Bearing for a wooden rope sheave that turns on a fixed stainless pin. It must run without grease, in salt water, for years.

Depths are from the sheave's face on the flange side.

- Pin: 24.8 mm; running play 0.1 to 0.3 mm.
- Sheave: 30.5 mm thick, bore 35 mm, with a recess of 60.7 mm diameter and 4 mm depth.
- The far face holds a brass ring, 3 mm thick, with a 35 mm bore. The bearing passes through it and ends flush.
- Three copper rivets, 4 mm, on a 24 mm radius, tie bearing, wood and ring. Their 90 degree heads are 8 mm across and must lie flush.
- The wooden sheave's holes may not line up at first; the bearing is turned in wet epoxy until the rivets enter.
- Radial load 8.56 kN, twice that at proof; slow turning.
- 600 a year.

With no grease allowed, the bearing brings its own lubricant. It is phosphor bronze, turned from bar, with eight holes of 8.1 mm through the wall for bought plugs of solid lubricant. They sit in four rows of two, 5 mm apart, each row turned 45 degrees from the last. The rows overlap along the bore, so the plugs' tracks leave no bare band between them. The first row starts clear of the flange.

Graphite, the usual lubricant, does not suit the salt water. Once wet, it acts as a cathode, and the bronze round the plugs and the stainless pin corrode. The plugs are therefore of a graphite-free, PTFE-based solid lubricant sold for sea water, 8 mm across and 5 mm long. Epoxy does not hold on plain PTFE, so they are ordered with etched sides, then glued in and reamed flush with the bore. The model below has only their holes.

The bore is 25 mm, for 0.2 mm of play. Over the full 30.5 mm length the pressure is 8,560 / (24.8 × 30.5) = 11.3 MPa. The plugs take about 17% of the bore, so the bronze between them sees 13.6 MPa.

Outside, the sleeve is 34.6 mm, loose enough to turn until the rivets enter. A 60 × 4 mm flange fills the recess and takes the countersunk heads. Chamfers of 0.5 mm lead the pin in.

CAD program (FreeCAD, mm):

```python
"""Bush."""

import math

import FreeCAD as App
import Part
from FreeCAD import Vector

SHEAVE_T = 30.5
BUSH_D, BUSH_PLAY = 35, 0.4  # the bush slips in, and is turned until its rivets enter
FLANGE_D = 60
FLANGE_T = 4
PLUG_HOLE = 8.1  # for bought 8 x 5 plugs, PTFE-based: graphite would corrode bronze and pin in salt water
PLUG_ROWS, PLUG_FIRST, PLUG_PITCH = 4, 10, 5  # two plugs a row; the rows overlap along the bore
BUSH_RIVET_HOLE = 4.2
BUSH_RIVET_HEAD = 8
BUSH_RIVET_R = 24
BUSH_RIVETS = 3
BREAK = 0.5  # chamfer on turned metal edges
PIN_HOLE = 25

# Self-lubricating flanged bronze bearing, riveted into the sheave and flush with both its faces
bore_r = PIN_HOLE / 2
body_r = (BUSH_D - BUSH_PLAY) / 2
flange_r = FLANGE_D / 2
profile = Part.makePolygon(
    [
        Vector(bore_r + BREAK, 0, 0),
        Vector(flange_r - BREAK, 0, 0),
        Vector(flange_r, 0, -BREAK),
        Vector(flange_r, 0, -FLANGE_T),
        Vector(body_r, 0, -FLANGE_T),
        Vector(body_r, 0, -SHEAVE_T + BREAK),
        Vector(body_r - BREAK, 0, -SHEAVE_T),
        Vector(bore_r + BREAK, 0, -SHEAVE_T),
        Vector(bore_r, 0, -SHEAVE_T + BREAK),
        Vector(bore_r, 0, -BREAK),
        Vector(bore_r + BREAK, 0, 0),
    ]
)
bush = Part.Face(profile).revolve(Vector(0, 0, 0), Vector(0, 0, 1), 360)

down = Vector(0, 0, -1)
for i in range(BUSH_RIVETS):
    angle = math.radians(i * 360 / BUSH_RIVETS)
    pos = Vector(BUSH_RIVET_R * math.cos(angle), BUSH_RIVET_R * math.sin(angle), 0)
    bush = bush.cut(Part.makeCylinder(BUSH_RIVET_HOLE / 2, SHEAVE_T, pos, down))
    # 90 degree countersink, as deep as its radius
    bush = bush.cut(Part.makeCone(BUSH_RIVET_HEAD / 2, 0, BUSH_RIVET_HEAD / 2, pos, down))

for row in range(PLUG_ROWS):
    angle = math.radians(row * 180 / PLUG_ROWS)
    axis = Vector(math.cos(angle), math.sin(angle), 0)
    start = Vector(0, 0, -PLUG_FIRST - row * PLUG_PITCH) - axis * BUSH_D
    plugs = Part.makeCylinder(PLUG_HOLE / 2, 2 * BUSH_D, start, axis)
    bush = bush.cut(plugs)

result = bush
Part.show(result)
```
